A pitot-static probe has to hang under a drone's left wing, in clean air. Please design what holds it; one per aircraft, 100 a year.

The probe is a straight carbon tube, 10 mm across, 370 mm long and 26 g. Its tip should stand about 250 mm ahead of the wing's leading edge, and it should point 3.7 degrees down from the chord line.

Measured back from the leading edge at this station: the chord is 258 mm, the section is NACA 2412, and a hole of 8 mm for the probe's lead pierces the lower skin at 146 mm. The skin is thin painted plywood. One rib, 2 mm thick, runs above the probe's line, 4.3 degrees askew: it crosses the line at 127 mm and passes 1.4 mm outboard of the hole's centre, so the lead, 2.5 mm thick, goes up on its inboard side. Only along the rib can the skin take a knock.

Cruise is at 21 m/s, in rain and salt spray.

The skin is weak except along the rib, so the mount stands on a long narrow foot, 76 x 13 mm, in line with the probe and wide enough to stay under the rib, which strays 3 mm at most from that line over the foot's length. Its upper face copies the wing's underside for bonding.

Below the foot lies a round body, 14 mm across. It is straight for 60 mm, then tapers to a blunt point at 100 mm to leave little wake. The probe sits 30 mm deep in a 10.2 mm bore. With the mouth 87 mm behind the leading edge, 340 mm of probe remains outside and its tip reaches 252 mm ahead.

A 7 mm channel carries on behind the seat, and a slot 6 mm wide opens upward from it to the hole in the skin. The lead is never in the airstream.

The curved foot, angled bore and hidden channel would take several set-ups to mill. Sintered PA12 gives them in one build, and paint seals it. The bore and the foot's upper face are masked for their bonds, and the skin is sanded bare where the foot sits.

The model, in CadQuery:

```python
"""Pitot mount. Its foot lies under a rib.

x runs aft from the leading edge at the wing panel's root, 34 mm ahead of the leading edge at this station;
y runs to the right from that root, so the mount lies at -510; z runs up from the chord line.
"""

import math
import cadquery as cq

UPPER, LOWER = 1, -1
SEAM = 0.09  # half the bond line between the wing's skins at the trailing edge; also the glue's gap over the foot
FIT = 0.2  # added to the bore's diameter: 0.1 a side round the probe
ROOT_CHORD, TIP_CHORD, TIP_SWEEP = 330, 160, 80
WING_THICK, WING_CAMBER = 0.12, 0.02  # NACA 2412
SKIN = 0.8
PANEL_LENGTH = 1198
PITOT_AT = 510
PITOT_X = 121
PITOT_Z = -23
PITOT_DIP = 3.7
PITOT_D = 10
PITOT_SEAT = 30
PITOT_LEAD_X = 180
WING_EDGE = 2 * (SKIN + SEAM)


def chord_at(s):
    return ROOT_CHORD + (TIP_CHORD - ROOT_CHORD) * s / PANEL_LENGTH


def lead_at(s):
    return TIP_SWEEP * s / PANEL_LENGTH


dip = math.radians(PITOT_DIP)
PITOT = cq.Plane(
    origin=(PITOT_X, -PITOT_AT, PITOT_Z),
    xDir=(math.sin(dip), 0, -math.cos(dip)),
    normal=(math.cos(dip), 0, math.sin(dip)),
)


def block(x, y, z):
    """A box between three pairs of limits."""
    low = tuple(min(v) for v in (x, y, z))
    return cq.Workplane("XY", origin=low).box(*(abs(v[1] - v[0]) for v in (x, y, z)), centered=False)


def peg(frame, d, start, end):
    """A cylinder along a frame's z."""
    return cq.Workplane(frame).workplane(offset=start).circle(d / 2).extrude(end - start)


def foil_z(u, face, thick=WING_THICK, camber=WING_CAMBER):
    """Height of a four-digit NACA section at the fraction u of a unit chord."""
    half = 5 * thick * (0.2969 * math.sqrt(u) - 0.126 * u - 0.3516 * u**2 + 0.2843 * u**3 - 0.1036 * u**4)
    mean = camber * (0.8 * u - u * u) / 0.16 if u < 0.4 else camber * (0.2 + 0.8 * u - u * u) / 0.36
    return mean + face * half


def foil_points(chord, face, edge=WING_EDGE):
    """One face of a section from nose to tail."""
    us = [(1 - math.cos(math.pi * round(k * 400 / 24) / 400)) / 2 for k in range(25)]
    return [(u * chord, foil_z(u, face) * chord + face * u * edge / 2) for u in us]


def wing_body(start, end):
    def section(s):
        upper, lower = (foil_points(chord_at(s), face) for face in (UPPER, LOWER))
        return (
            cq.Workplane("XZ", origin=(lead_at(s), -s, -SEAM))
            .spline(upper, parameters=list(range(len(upper))))
            .lineTo(*lower[-1])
            .spline(lower[::-1], parameters=list(range(len(lower))))
            .close()
            .val()
        )

    return cq.Workplane(obj=cq.Solid.makeLoft([section(start), section(end)], True))


body = (
    cq.Workplane(cq.Plane(origin=PITOT.origin, xDir=PITOT.xDir, normal=(0, -1, 0)))
    .moveTo(0, 100)
    .lineTo(0, 0)
    .lineTo(7, 0)
    .lineTo(7, 60)
    .spline([(5.5, 82), (1.5, 99)], tangents=[(0, 1), (-0.4, 1)], includeCurrent=True)
    .close()
    .revolve(360, (0, 0), (0, 1))
)
foot = (
    cq.Workplane("XY", origin=(PITOT_X + 42, -PITOT_AT, PITOT_Z + 4))
    .slot2D(76, 13)
    .extrude(18)
)

result = (
    body.union(foot)
    .cut(wing_body(PITOT_AT - 30, PITOT_AT + 30))
    .cut(peg(PITOT, PITOT_D + FIT, -1, PITOT_SEAT))
    .cut(peg(PITOT, 7, 0, 62))
    .cut(block((PITOT_X + PITOT_SEAT + 6, PITOT_LEAD_X + 5), (-PITOT_AT - 3, -PITOT_AT + 3), (PITOT_Z + 3, 10)))
)
```
